- The formed ASA cover of an underwater vehicle is cut open at its left bow corner, as seen from the bow (the vehicle's starboard), to make room for a lamp. This part closes the cover's inside toward the lamp again.
- Datum: centre of the deck on which the cover stands; x negative to this side, y negative to the bow, z up.
- The cut: everything outboard of x = -144, below z = 59 and ahead of y = -212, with its upper inner corner rounded at 18 mm.
- The cover's wall is 2.4 mm thick. Its side leans in by 3.5° and its end by 10°. The part must stay inside it.
- Lamp: 38 mm across, axis at x = -167, z = 28; its cable fitting ends at y = -219.
- A 6.3 mm cable runs straight aft from there, and must come free when the cover is lifted.
- Flooded on both sides, so no pressure. Sun and salt water.
- 50 a year.

The part has three faces: a side wall, a roof and a back. Formed with the cover they would be an undercut, so a separate piece is cemented in. It is printed solid in ASA, the cover's own plastic, because one solvent cement then bonds both. No tool is worth making for 50 pieces.

The walls are 2.4 mm thick, like the cover, and lie just outside the cut: the side wall from x = -141.6 to -144, the roof from z = 59 to 61.4, the back from y = -212 to -209.6. The roof and side wall follow the cover's leaning inner faces, which gives the cement a fitted edge.

The back stops at z = 35. The cable's top is at 31.2, so it passes underneath with almost 4 mm to spare, and the open lower edge lets the cover lift off over it. The part prints standing on its stern end, which puts the back flat on the bed and the other walls upright.

The model, in CadQuery:

```python
"""Notch wall left."""

import math
import cadquery as cq

WIDTH = 400
HORN_Y = 286
LAMP_NOTCH_X = 144
COVER_WALL = 2.4
COVER_HALF_W, COVER_H = 181, 124
COVER_SIDE_DRAFT, COVER_END_DRAFT = 3.5, 10
COVER_CORNER_R = 12
LAMP_NOTCH_Z, LAMP_NOTCH_R, LAMP_NOTCH_Y = 59, 18, 212
NOTCH_BACK_Z = 35  # the back of a notch is open below this, for the lamp's cable


def cos(degrees):
    return math.cos(math.radians(degrees))


def tan(degrees):
    return math.tan(math.radians(degrees))


def cover_corner(inset):
    """The corner of the cover around the notch, as the tool that it is formed over."""
    half_w = lambda z: COVER_HALF_W - inset / cos(COVER_SIDE_DRAFT) - z * tan(COVER_SIDE_DRAFT)
    half_l = lambda z: HORN_Y - inset / cos(COVER_END_DRAFT) - z * tan(COVER_END_DRAFT)
    front = [(-half_w(0), 0), (0, 0), (0, COVER_H), (-half_w(COVER_H), COVER_H)]
    profile = [(-half_l(0), 0), (0, 0), (0, COVER_H), (-half_l(COVER_H), COVER_H)]
    middle = (-half_w(COVER_H / 2), -half_l(COVER_H / 2), COVER_H / 2)
    return (
        cq.Workplane("XZ").polyline(front).close().extrude(HORN_Y)
        .intersect(cq.Workplane("YZ").polyline(profile).close().extrude(-WIDTH))
        .edges(cq.selectors.NearestToPointSelector(middle))
        .fillet(COVER_CORNER_R - inset)
    )


def lamp_notch(grown=0):
    """The notch for a lamp, from its stern end forward."""
    x, z = -(LAMP_NOTCH_X - grown), LAMP_NOTCH_Z + grown
    return (
        cq.Workplane("XZ", origin=(0, -(LAMP_NOTCH_Y - grown), 0))
        .polyline([(x, 0), (x, z), (-WIDTH, z), (-WIDTH, 0)])
        .close()
        .extrude(COVER_H)
        .edges(">X and >Z")
        .fillet(LAMP_NOTCH_R + grown)
    )


cable_opening = cq.Workplane(origin=(-LAMP_NOTCH_X - WIDTH, 0, 0)).box(
    WIDTH, 2 * HORN_Y, NOTCH_BACK_Z, centered=(False, True, False)
)

# Wall, roof and back of a lamp's notch. They would lock the cover on its tool, so they are cemented in
result = (
    lamp_notch(COVER_WALL)
    .cut(lamp_notch())
    .cut(cable_opening)
    .intersect(cover_corner(COVER_WALL))
)
```
